One long side of the flameproof enclosure carries the oil connections. Please design that wall.

It stands on the floor plate, flush with its edge, and reaches up to the underside of the lid flange, 408 mm higher. The end walls are 12 mm thick, 580 mm apart over their outer faces, and butt against this wall's inner face. A 15 mm rib will be welded up the middle inside.

Six threaded steel bosses are welded in from outside. Each has a 35.6 mm spigot, 12 mm long, behind a 46 mm collar. From the wall's middle, and up from the floor, they sit at (220, 63), (220, 158), (220, 256), (105, 206), (150, 368) and (215, 353) mm.

Proof pressure is 10.3 bar. The outside is wet and gets knocked by rock. Annual need: one.

With the rib in the middle, each half of the wall is a panel of about 270 by 408 mm. In 12 mm plate, clamped all round, it sees 0.455 × 1.03 × 270² / 12² = 237 MPa. That calls for S355. The 12 mm thickness also matches the bosses' spigots, so they end flush inside.

The blank is laser-cut, 572 by 408 mm. It stops 4 mm short of each end wall's outer face, which leaves a step along the corner for the weld.

The six holes are 36 mm, 0.4 mm over the spigot, so a boss drops in and sits square before welding. I don't thread the wall itself: the bosses give a longer thread, and are tapped after welding. The closest two holes are 67 mm apart, which leaves about 21 mm between collars for the torch.

The part in build123d (millimetres):

```python
"""Port wall, seen from outside: x from its middle, y up from the ground. It stands on the floor plate at y = 432."""

import math
from build123d import *

CUT = Mode.SUBTRACT
CASE_X = 290
CASE_Z = (420, 840)
CASE_T = 12
ELBOW_PORTS = [(220, 495, -28), (220, 590, 25), (220, 688, -32), (105, 638, 0)]  # x, y, and an elbow's angle, which the wall does not use
STEERING_PORTS = [(150, 800), (215, 785)]
BOSS_SPIGOT = 36


def polar(r, degrees):
    return Vector(r, 0, 0).rotate(Axis.Z, degrees)


def outline(corners):
    """The face inside a line drawn anticlockwise round points (x, y) and circles (x, y, r); r is negative in a hollow."""
    circles = [(Vector(c[0], c[1]), c[2] if len(c) > 2 else 0) for c in corners]
    pairs = list(zip(circles, circles[1:] + circles[:1]))
    normals = [math.degrees(math.atan2((b - a).Y, (b - a).X) - math.acos((ra - rb) / (b - a).length)) for (a, ra), (b, rb) in pairs]
    edges = []
    for ((a, ra), (b, rb)), before, after in zip(pairs, normals[-1:] + normals, normals):
        if ra:
            sweep = (after - before) % 360 - (360 if ra < 0 else 0)
            edges.append(Edge.make_three_point_arc(a + polar(ra, before), a + polar(ra, before + sweep / 2), a + polar(ra, after)))
        edges.append(Edge.make_line(a + polar(ra, after), b + polar(rb, after)))
    return Face(Wire(edges))


def oblong(x0, x1, y0, y1, r=0):
    return [(x1 - r, y0 + r, r), (x1 - r, y1 - r, r), (x0 + r, y1 - r, r), (x0 + r, y0 + r, r)]


def holes(d, places):
    return [(d, tuple(p)[:2]) for p in places]


def plate(t, corners, *hole_sets):
    """A flat plate on z = 0 with round holes."""
    with BuildPart() as flat:
        with BuildSketch():
            add(outline(corners))
            for d, at in (hole for hole_set in hole_sets for hole in hole_set):
                with Locations(at):
                    Circle(d / 2, mode=CUT)
        extrude(amount=t)
    return flat.part


WALL_Z = (CASE_Z[0] + CASE_T, CASE_Z[1])

result = plate(CASE_T, oblong(-CASE_X + 4, CASE_X - 4, *WALL_Z), holes(BOSS_SPIGOT, ELBOW_PORTS + STEERING_PORTS))
```
